A floor robot's top has a hinged lid at the back and needs a fixed cover plate in front of it. Origin: floor, midway between the wheels; y backward, x left, z up, in mm.

- Lies on the deck at z 75, flush with the lid's top at z 78. The lid's front edge is at y -67.7.
- Hides the deck's edge, radius 157.6. Round it stands the bumper's rim, inner radius 165.6 at z 75, which moves back by 4.
- Leaves the lidar's well open: a rounded square 90 wide at (0, -62). The well's floor is at z 73, and the room over it runs on under the plate's edge by at least 2.5. The turret in it leaves 6.5 free all round.
- Holds down a push button at (-62, -91): rounded square, 20 wide, with a 23 flange whose top is at z 75. Its switch pushes up with 2 N.
- Grips in four rubber sockets with slots of 11.5 x 1.7, open down to z 68.7: at (±45, -128) along x, and at (±118, -86) along y.
- Comes off for service without marks.
- 300,000 a year.

The plate is seen and knocked, so I mould it in PC-ABS, 3 mm thick. Everything on it faces up or down, so a plain two-plate mould makes it.

The outer radius is 161. That covers the deck's edge by 3.4 and still leaves 0.7 to the rim with the bumper fully back. The straight rear edge stops 0.6 short of the lid. The upper edge is broken over the last 0.6 of height.

The button's opening is 20.6 wide at the underside: 0.3 of play on each side, while 1.2 of the flange stays trapped all round.

Four tabs of 12 x 2.2 reach 6 down into the rubber. They are 0.4 to 0.5 larger than the slots both ways, so friction holds the plate against the button's 2 N. No screw shows. The plate gives fingers no hold, so it is drawn with a plastic hook, its toe 1.5 thick and 2 long, let down into the lidar's well and under the plate's edge, where there is 2 of height. A firm pull on the hook then frees it without marks.

CAD program (build123d, mm):

```python
"""Front trim."""

import math
from build123d import *

DRAFT = 0.6
TOP_R = 161
DECK_Z = 75
TOP_Z = 78
SEAM_Y, SEAM_GAP = -68, 0.6  # between lid and front trim
TURRET = (0, -62)
WELL_W = 90
BUTTON, BUTTON_W = (-62, -91), 20
SOCKETS = [(118, -86, 90), (-118, -86, 90), (45, -128, 0), (-45, -128, 0)]
TAB = (12, 2.2)


def one(faces):
    return Sketch() + list(faces)


def polar(r, angle, at=(0, 0)):
    return at[0] + r * math.cos(math.radians(angle)), at[1] + r * math.sin(math.radians(angle))


def moved(points, by, turn=0):
    c, s = polar(1, turn)
    return [(by[0] + x * c - y * s, by[1] + x * s + y * c) for x, y in points]


def facing_up(wire):
    face = Face(wire)
    return face if face.normal_at().Z > 0 else Face(face.wrapped.Reversed())


def disc(d, *places):
    return one(Pos(x, y) * Face(Wire.make_circle(d / 2)) for x, y in places or [(0, 0)])


def outline(*corners):
    """A polygon; a third number rounds that corner."""
    face = facing_up(Wire.make_polygon([c[:2] for c in corners]))
    for x, y, *radius in corners:
        if radius and radius[0]:
            face = face.fillet_2d(radius[0], [face.vertices().sort_by_distance((x, y, 0))[0]])
    return one([face])


def rect(x0, x1, y0, y1, r=0):
    return outline((x0, y0, r), (x1, y0, r), (x1, y1, r), (x0, y1, r))


def hull(*circles):
    """The outline of a band round circles (x, y, r), given anticlockwise."""
    turns = []
    for a, b in zip(circles, circles[1:] + circles[:1]):
        turns.append(math.degrees(math.atan2(b[1] - a[1], b[0] - a[0]) - math.acos((a[2] - b[2]) / math.dist(a[:2], b[:2]))))
    edges = []
    for k, (a, b) in enumerate(zip(circles, circles[1:] + circles[:1])):
        span = (turns[k] - turns[k - 1]) % 360
        edges.append(Edge.make_three_point_arc(*(polar(a[2], turns[k] - span * f, a) for f in (1, 0.5, 0))))
        edges.append(Edge.make_line(polar(a[2], turns[k], a), polar(b[2], turns[k], b)))
    return one([facing_up(Wire(edges))])


def oblong(length, width, *places):
    half = (length - width) / 2
    return one(Pos(x, y) * Rot(0, 0, sum(turn)) * hull((-half, 0, width / 2), (half, 0, width / 2)) for x, y, *turn in places or [(0, 0)])


def squircle(width, at=(0, 0)):
    """A rounded square of eight arcs: the shape of turret, well and button."""
    half = width / 2
    corner, centre = 0.68 * half, 0.276 * half
    side = ((half - centre) ** 2 + centre**2 - corner**2) / (2 * (half - centre - corner))
    x, y = polar(side, math.degrees(math.atan2(centre, centre - half + side)), (half - side, 0))
    arcs = [[(x, -y), (half, 0), (x, y)], [(x, y), polar(corner, 45, (centre, centre)), (y, x)]]
    return one([facing_up(Wire([Edge.make_three_point_arc(*moved(arc, at, turn)) for turn in range(0, 360, 90) for arc in arcs]))])


def prism(sketch, z0, z1, draft=DRAFT):
    """The sketch lies at z0, and the solid narrows by the draft toward z1."""
    solids, way = [], math.copysign(1, z1 - z0)
    for face in sketch.faces():
        solid = Solid.extrude(Pos(0, 0, z0) * face, (0, 0, z1 - z0))
        flanks = [f for f in solid.faces() if abs(f.normal_at().Z) < 0.5]
        solids.append(solid.draft(flanks, Plane((0, 0, z0), z_dir=(0, 0, way)), draft) if draft else solid)
    return Part() + solids


def pad(sketch, z0, z1, draft=DRAFT):
    add(prism(sketch, z0, z1, draft))


def pocket(sketch, z0, z1, draft=DRAFT):
    add(prism(sketch, z0, z1, draft), mode=Mode.SUBTRACT)


def ahead(y):
    return rect(-200, 200, -200, y)


def top_plate(sketch):
    """Lid and trim: a plate with a broken upper edge."""
    pad(sketch, TOP_Z - 0.6, DECK_Z, 3)
    pad(sketch, TOP_Z - 0.6, TOP_Z, 15)


with BuildPart() as trim:
    top_plate((disc(2 * TOP_R) & ahead(SEAM_Y - SEAM_GAP / 2)) - squircle(WELL_W, TURRET))
    pocket(squircle(BUTTON_W + 0.7, BUTTON), TOP_Z, DECK_Z, 1)
    pad(oblong(*TAB, *SOCKETS), DECK_Z, DECK_Z - 6)  # tabs for the rubber sockets

result = trim.part
```
